- Guards fingers from a belt drive at the end of a linear slide. Fitters take it off to tension the belt.
- Datum: the inner face of the drive plate, with depth measured away from the slide.
- The drive plate is 222.1 × 72.1 and 10 thick. M3 holes are tapped in its edges, 5 mm from the datum face: two in the top edge, 55 either side of the middle, and one in each short edge, 0.25 below mid-height.
- Two pulleys, 51 across their flanges and 115 apart, turn inside. They reach 39 mm from the datum.
- Room: 90 mm from the datum face.
- Dry indoor air; knocks from tools.
- 600 a year.

The job is a five-sided box that slips over a plate and comes off with a few screws. At 600 a year a folded pan needs no tool of its own, so it is laser cut from 1.2 mm DC01, bent and powder coated.

The back stands 45 mm from the datum, which leaves 4.8 mm between its inner face and the pulleys. The flanges are 44.8 deep, so they cover the plate's edges without touching what lies behind.

Inside, the pan is 0.25 mm wider than the plate at each end. It rests on the plate's top edge and has 0.5 mm to spare below, so it goes on without force.

The short flanges are bent first and the long ones lap over their edges, which closes the corners without welding. Four 4 mm holes take the M3 screws and leave play for the bends.

The model, in FreeCAD:

```python
"""Belt cover. A pan with its back on z = 0, open toward -z; the long flanges lap over the edges of the short ones.

The datum, the drive plate's inner face, lies on z = -45; x runs along the plate's length and y points up.
"""

import math

import FreeCAD as App
import Part
from FreeCAD import Vector

BOX_DEPTH = 45
BOX_W, BOX_H, BOX_Y = 225, 75, -45
SHEET_T, SHEET_R = 1.2, 1.2
BOX_SEAM = 0.2
BOX_HOLE_D = 4
BOX_SCREW_X = 5
BOX_SCREW_PITCH = 110
AHEAD = Vector(1, 0, 0)
BACK = Vector(-1, 0, 0)
UP = Vector(0, 0, 1)
LEFT = Vector(0, 1, 0)

BOX_SCREW_Y = [BOX_Y + s * BOX_SCREW_PITCH / 2 for s in (1, -1)]

BOX_FLANGE = BOX_DEPTH - BOX_SEAM
BEND = SHEET_R + SHEET_T


def channel(width, depth, length):
    """A bent channel along y, centred on the origin, whose back lies on z = 0, with its legs toward -z."""
    outer = width / 2
    inner = outer - SHEET_T
    flat = outer - BEND

    def point(x, z):
        return Vector(x, -length / 2, z)

    def line(a, b):
        return Part.LineSegment(point(*a), point(*b)).toShape()

    def bend(a, b, side, radius):
        """The arc from a to b about the bend's centre on the given side."""
        k = radius * math.sqrt(0.5)
        middle = point(side * (flat + k), k - BEND)
        return Part.Arc(point(*a), middle, point(*b)).toShape()

    section = Part.Wire([
        line((-outer, -depth), (-outer, -BEND)),
        bend((-outer, -BEND), (-flat, 0), -1, BEND),
        line((-flat, 0), (flat, 0)),
        bend((flat, 0), (outer, -BEND), 1, BEND),
        line((outer, -BEND), (outer, -depth)),
        line((outer, -depth), (inner, -depth)),
        line((inner, -depth), (inner, -BEND)),
        bend((inner, -BEND), (flat, -SHEET_T), 1, SHEET_R),
        line((flat, -SHEET_T), (-flat, -SHEET_T)),
        bend((-flat, -SHEET_T), (-inner, -BEND), -1, SHEET_R),
        line((-inner, -BEND), (-inner, -depth)),
        line((-inner, -depth), (-outer, -depth)),
    ])
    return Part.Face(section).extrude(Vector(0, length, 0))


cover = channel(BOX_H, BOX_FLANGE, BOX_W - 2 * BEND).rotated(Vector(0, 0, 0), UP, 90)
flanges = [channel(BOX_W, BOX_FLANGE, BOX_H - 2 * BEND)]
for y in (-BOX_H / 2, BOX_H / 2 - SHEET_T):
    flanges.append(Part.makeBox(BOX_W, SHEET_T, BOX_FLANGE - BEND, Vector(-BOX_W / 2, y, -BOX_FLANGE)))
short = BOX_H - 2 * (SHEET_T + BOX_SEAM)
for x in (-BOX_W / 2, BOX_W / 2 - SHEET_T):
    flanges.append(Part.makeBox(SHEET_T, short, BOX_FLANGE - BEND, Vector(x, -short / 2, -BOX_FLANGE)))
cover = cover.multiFuse(flanges).removeSplitter()

z = BOX_SCREW_X - BOX_DEPTH
places = [(Vector(y - BOX_Y, BOX_H / 2, z), LEFT) for y in BOX_SCREW_Y]
places += [(Vector(way.x * BOX_W / 2, 0, z), way) for way in (AHEAD, BACK)]
for at, way in places:
    cover = cover.cut(Part.makeCylinder(BOX_HOLE_D / 2, SHEET_T, at, way * -1))

result = cover
Part.show(result)
```
